The rear half of a robot's torso shell, 150 a year. Datum: the neck's vertical axis, with heights from the floor.

- Meets the front half in the plane through the axis, 310 wide at the shoulders.
- Below it, a shell ends at height 745, 310 wide and reaching 107 behind the axis; leave a dark gap of about 6.
- At the top it closes round the neck with a half width of 78, up to 1,195.
- Four M4 posts end 100 behind the axis, at x ±80, heights 795 and 1,088.
- A flat cover, 150 x 210, lies on it at height 945, with 2.9 mm tapping screws 66 to each side and 85 up and down, which pass through the shell into blocks bonded inside it. The units on the cover's back fill 100 x 161 and pass through.
- A 22 mm emergency stop button sits in the middle at 1,088 and may be struck with 100 N.
- Radio antennas inside must work through it.

Antennas rule out metal, and 150 a year rules out a large injection tool. I use ABS, vacuum formed in a hollow tool to a wall of 3 mm, routed and painted. The hollow has about 1.8 times the area of its mouth, so a 3 mm sheet would end near 1.7 mm. I start from 6 mm, and a plug carries the sheet in, so that the back doesn't thin most.

The shell is drawn straight to the rear. Its shoulders have 1.5 degrees of draft from the parting, where it stops 0.25 mm short of the axis plane, so that two painted edges don't grind. It runs from 751 to 1,195 mm and is open at both ends.

The back is a flat, 103 mm behind the axis. This puts the inside of the wall on the ends of the four posts, and gives the cover and the stop button a plane seat. The button sits level with the upper pair of posts, which take the blow.

The hatch opening is 110 x 180 mm with 12 mm corners. It passes the cover's units and leaves a rim 20 mm wide at the sides for the screws. The button's hole is 22.3 mm.

The model, in CadQuery:

```python
"""Torso back. The origin is on the floor, 52 mm ahead of the neck's axis; y points to the rear."""

import math
import cadquery as cq

CLEAR = {3: 3.4, 4: 4.5, 5: 5.5, 6: 6.6}  # clearance holes, ISO 273 medium
WALL = 3  # formed ABS shells


def grid(xs, ys):
    return [(x, y) for x in xs for y in ys]


def corners(x, y, x0=0, y0=0):
    return grid((x0 + x, x0 - x), (y0 + y, y0 - y))


def polar(r, degrees, x0=0, y0=0):
    return x0 + r * math.cos(math.radians(degrees)), y0 + r * math.sin(math.radians(degrees))


def tan(degrees):
    return math.tan(math.radians(degrees))


SEAM_Z = 357
AXIS_Y = 52
TUBE = 30
UPRIGHT_X = 80
SHELL_POST_L, SHELL_POST_Z = 85, (795, 1088)
SHELL_POSTS = grid((UPRIGHT_X, -UPRIGHT_X), SHELL_POST_Z)
WAIST_Z, WAIST_GAP, COLLAR_Z = 745, 6, 1195
TORSO = [(735, 154.5, -54, 158, AXIS_Y, 4.3, 4.3), (820, 153.5, -58, 160, AXIS_Y, 4, 3.8), (930, 153, -61, 161, AXIS_Y, 3.6, 3.3), (1020, 158, -62, 162, AXIS_Y, 3.4, 3.2),
         (1085, 163, -61, 162, AXIS_Y, 3.3, 3.2), (1122, 163, -52, 157, AXIS_Y, 3, 3), (1153, 145, -37, 149, AXIS_Y, 2.6, 2.7), (1175, 110, -27, 139, AXIS_Y, 2.3, 2.4),
         (1186, 85, -24, 132, AXIS_Y, 2.1, 2.1), (1197, 78, -22, 130, AXIS_Y, 2, 2), (1212, 77, -22, 129, AXIS_Y, 2, 2)]
SHOULDER_X, TORSO_DRAFT, TORSO_SEAM = 155, 1.5, 0.5
CHEST_Y, BACK_Y = (AXIS_Y + s * (TUBE / 2 + SHELL_POST_L + WALL) for s in (-1, 1))  # flats for the fixings
HATCH_Z = 945
HATCH_OPENING = (110, 180, 12)
HATCH_HOLES = corners(66, 85)
STOP_Z = 1088
STOP_HOLE = 22.3


def smooth(rows, along, count=140):
    """Rows at even steps on curves that pass through the given ones and never overshoot. along: the columns that measure the way."""
    steps = [math.dist([a[i] for i in along], [b[i] for i in along]) for a, b in zip(rows, rows[1:])]
    rates = [[(v - u) / h for u, v in zip(a, b)] for a, b, h in zip(rows, rows[1:], steps)]
    slopes = [rates[0], *([2 * p * q / (p + q) if p * q > 0 else 0 for p, q in zip(a, b)] for a, b in zip(rates, rates[1:])), rates[-1]]
    out = []
    for i in range(count):
        s, k = i * sum(steps) / (count - 1), 0
        while k < len(steps) - 1 and s > steps[k]:
            s, k = s - steps[k], k + 1
        t, h = s / steps[k], steps[k]
        out.append([(1 + 2 * t) * (1 - t) ** 2 * a + t * (1 - t) ** 2 * h * p + t * t * (3 - 2 * t) * b + t * t * (t - 1) * h * q
                    for a, b, p, q in zip(rows[k], rows[k + 1], slopes[k], slopes[k + 1])])
    return out


def oval(full_above, full_below, count=32):
    """Points round a superellipse of half sizes 1, from the top. Fullness 2 is a circle, 6 nearly a square."""
    points = []
    for k in range(count):
        u, v = polar(1, 90 + 360 * k / count)
        n = full_above if v > 0 else full_below
        r = (abs(u) ** n + abs(v) ** n) ** (-1 / n)
        points.append((r * u, r * v))
    return points


def loop(points):
    return cq.Wire.assembleEdges([cq.Edge.makeSpline(points, periodic=True, parameters=list(range(len(points) + 1)))])


def level_ring(z, half, front, back, mid, full_front, full_back, draft=0):
    depths = [(u, v * (back - mid if v > 0 else mid - front)) for u, v in oval(full_back, full_front)]
    return [cq.Vector((half - abs(y) * tan(draft)) * u, mid + y, z) for u, y in depths]


def lofted(rings, count, wall=0):
    """The solid through `count` evenly spaced sections of the close rings, or the room one wall inside it."""
    if wall:
        last, moved = len(rings) - 1, []
        for i, ring in enumerate(rings):
            before, after = rings[max(i - 1, 0)], rings[min(i + 1, last)]
            shifts = [(after[k] - before[k]).cross(ring[(k + 1) % len(ring)] - ring[k - 1]).normalized() * wall for k in range(len(ring))]
            if i in (0, last):  # the ends stay flat
                axis = (ring[6] - ring[0]).cross(ring[12] - ring[0]).normalized()
                mean = sum(s.dot(axis) for s in shifts) / len(shifts)
                shifts = [s + axis * (mean - s.dot(axis)) for s in shifts]
            moved.append([p + s for p, s in zip(ring, shifts)])
        rings = moved
    run = [0]
    for a, b in zip(rings, rings[1:]):
        run.append(run[-1] + sum((q - p).Length for p, q in zip(a, b)))
    sections = [rings[0]]
    for k in range(1, count - 1):
        way = run[-1] * k / (count - 1)
        i = max(j for j, r in enumerate(run) if r <= way)
        sections.append([p + (q - p) * ((way - run[i]) / (run[i + 1] - run[i])) for p, q in zip(rings[i], rings[i + 1])])
    sections.append(rings[-1])
    return cq.Solid.makeLoft([loop(ring) for ring in sections])


def torso_flats(wall=0):
    """The flats of chest, back and shoulders; the shoulders' have draft from the parting."""
    left = [(SHOULDER_X - wall - abs(y - AXIS_Y) * tan(TORSO_DRAFT), y) for y in (CHEST_Y + wall, AXIS_Y, BACK_Y - wall)]
    return (
        cq.Workplane("XY", origin=(0, 0, SEAM_Z))
        .polyline([*left, *[(-x, y) for x, y in left[::-1]]])
        .close()
        .extrude(1000)
    )


def torso_body(wall=0):
    rings = [level_ring(*row, TORSO_DRAFT) for row in smooth(TORSO, (0, 1))]
    return cq.Workplane(obj=lofted(rings, 52, wall)).intersect(torso_flats(wall))


def torso_half(ys):
    zs = (WAIST_Z + WAIST_GAP, COLLAR_Z)
    room = cq.Workplane("XY", origin=(-400, ys[0], zs[0])).box(800, ys[1] - ys[0], zs[1] - zs[0], centered=False)
    posts = cq.Workplane("XZ").pushPoints(SHELL_POSTS).circle(CLEAR[4] / 2).extrude(1000, both=True)
    return torso_body().intersect(room).cut(torso_body(WALL)).cut(posts)


HATCH_SCREWS = [(x, HATCH_Z + z) for x, z in HATCH_HOLES]

width, height, radius = HATCH_OPENING
hatch = (
    cq.Workplane("XZ", origin=(0, BACK_Y, HATCH_Z))
    .rect(width, height)
    .extrude(10, both=True)
    .edges("|Y")
    .fillet(radius)
)
stop = cq.Workplane("XZ", origin=(0, BACK_Y, STOP_Z)).circle(STOP_HOLE / 2).extrude(10, both=True)  # IEC 60947-5-1, 22 mm
screws = cq.Workplane("XZ", origin=(0, BACK_Y, 0)).pushPoints(HATCH_SCREWS).circle(CLEAR[3] / 2).extrude(10, both=True)

back = torso_half((AXIS_Y + TORSO_SEAM / 2, 200)).cut(hatch).cut(stop).cut(screws)

result = back
```
